We need a piece inside a drone's arm that a landing leg can be screwed to. The arm is an aluminium tube with a bore 12.6 mm wide and 15.6 mm high and 1.2 mm walls; the piece slides in from the open tip.

Take the leg screw's axis and the bore's floor as datum. The leg's socket sits under the arm. Its key, 11 mm along the arm by 6 mm, comes up through a slot and stands 1.0 mm above the floor. An M4x12 cap screw comes down from above through a 7.5 mm access hole and threads into the socket. Three 1.9 mm motor wires with their plugs on must pass over the screw. Each flank of the arm has two 1.5 mm holes, 9 mm either side of the axis, for you to use.

When the feet skid, the leg bends the joint with 24 N m in the arm's upright plane. 600 a year.

A screw alone can't carry 24 N m into 1.2 mm walls, so the block is bonded to both flanks over a large area. It is milled from 6061-T6, 36 mm long and 15.1 mm high. As a twist on two such flanks, the moment gives about 3.4 MPa at the corners of the glue. A 20 mm block would see about 9.5 MPa.

It is 0.5 mm smaller than the bore each way. So it slides in dry, and epoxy is injected through the flank holes afterwards. Chamfers of 0.8 mm ease it in.

A pocket of 11.1 by 6.1 mm, 1.2 mm deep, drops over the key and places the block before the glue sets. The 4 mm floor takes the screw's head. Above it a channel 9.1 mm wide runs right through between 1.5 mm walls, with 7 mm left over the head for the wires.

The model, in build123d:

```python
"""Leg block. It slides in dry; the socket's key places it and the screw draws it down. Epoxy is then injected at both flanks until it shows at the access hole.

The bond takes the leg's moment into the arm's walls, at 3.4 MPa. The phase wires pass the channel with their bullet plugs on."""

from build123d import *

UP = (Align.CENTER, Align.CENTER, Align.MIN)
M4_CLEAR = 4.5
ARM_W, ARM_H, ARM_WALL = 15, 18, 1.2
SOCKET_KEY = (11, 6)
SOCKET_KEY_PLAY = 0.1
BLOCK_PLAY = 0.5
BLOCK_FLOOR = 4
BLOCK_WALL = 1.5
BLOCK_EDGE = 0.8
BLOCK_POCKET = 1.2
LEG_BLOCK, KEY_SLOT = (36, ARM_W - 2 * ARM_WALL - BLOCK_PLAY, ARM_H - 2 * ARM_WALL - BLOCK_PLAY), [size + SOCKET_KEY_PLAY for size in SOCKET_KEY]


def leg_block_outline():
    with BuildSketch() as outline:
        Rectangle(*LEG_BLOCK[:2])
        chamfer(outline.vertices(), BLOCK_EDGE)
    return outline.sketch


long, wide, high = LEG_BLOCK
with BuildPart() as block:
    extrude(leg_block_outline(), amount=high)
    chamfer(block.edges().filter_by(Plane.XY), BLOCK_EDGE)
    with Locations((0, 0, BLOCK_FLOOR)):
        Box(long, wide - 2 * BLOCK_WALL, high, align=UP, mode=Mode.SUBTRACT)
    with BuildSketch():
        SlotOverall(*KEY_SLOT)
    extrude(amount=BLOCK_POCKET, mode=Mode.SUBTRACT)
    Cylinder(M4_CLEAR / 2, BLOCK_FLOOR, align=UP, mode=Mode.SUBTRACT)

result = block.part
```
